- Joins a door of 17 kg to its hinge pin. Two per door, 200 a year.
- Datum: pin axis, upright, and the middle of the hinge's height.
- Door: 20 mm thick, its edge 7.5 mm from the axis. Its back face lies 4.5 mm behind the axis, and inside the edge nothing may stand proud of it. Outside the edge, the fixed fork lies 7.3 mm behind the axis.
- An M8 screw comes through the door from the front, 25 mm from the axis, and ends 0.5 mm short of the back face.
- Two flanged plastic bushes, 6 x 8 x 8 mm with flanges 12 x 1, are pressed in from above and below. With them the leaf turns in a fork gap of 18.4 mm and needs some end play.
- Swing 110°, 50,000 times, dry; 1.1 kN sideways at the pin if the open door is forced.

The fork's gap sets the height: 18.4 mm less two 1 mm flanges and 0.4 of end play leaves 16. The lower flange then carries the door.

The arm is 9 mm thick, centred on the pin, so it ends flush with the door's back. The screw finds 8.5 mm of thread in it, about one diameter. That is short for aluminium, so I use 304 stainless, milled from flat bar.

The knuckle's radius is 6.5 mm. It leaves 2.5 mm round the 8 mm bore and clears the door's edge by 1 mm. An R6 fillet blends it into the arm. Even if the whole 1.1 kN acted across the arm, the bending at the door's edge would be 1,100 x 7.5/216 = 38 MPa.

The arm runs on to 35 mm from the axis, 10 past the screw, so that it can bear on the door in front of it.

CAD program (FreeCAD, mm):

```python
"""Hinge leaf."""

import FreeCAD as App
import Part
from FreeCAD import Vector

DOOR_W = 450
FIXING_Y = 207.5
LEAF_T, LEAF_H, LEAF_L, LEAF_FILLET, KNUCKLE_R = 9, 16, 35, 6, 6.5
PIN_Y = DOOR_W / 2 + KNUCKLE_R + 1
BUSH_D = 8

knuckle = Part.makeCylinder(KNUCKLE_R, LEAF_H, Vector(0, 0, -LEAF_H / 2))
plate = Part.makeBox(LEAF_T, LEAF_L, LEAF_H, Vector(-LEAF_T / 2, -LEAF_L, -LEAF_H / 2))
leaf = knuckle.fuse(plate).removeSplitter()

# Upright edges where the plate runs into the knuckle
corners = [
    e for e in leaf.Edges
    if abs(e.Length - LEAF_H) < 1e-6 and -KNUCKLE_R < e.CenterOfMass.y < -1
]
leaf = leaf.makeFillet(LEAF_FILLET, corners)

bush_hole = Part.makeCylinder(BUSH_D / 2, LEAF_H + 2, Vector(0, 0, -LEAF_H / 2 - 1))
fixing_hole = Part.makeCylinder(
    8 / 2, LEAF_T + 2, Vector(-LEAF_T / 2 - 1, FIXING_Y - PIN_Y, 0), Vector(1, 0, 0)
)

result = leaf.cut(bush_hole).cut(fixing_hole)
Part.show(result)
```
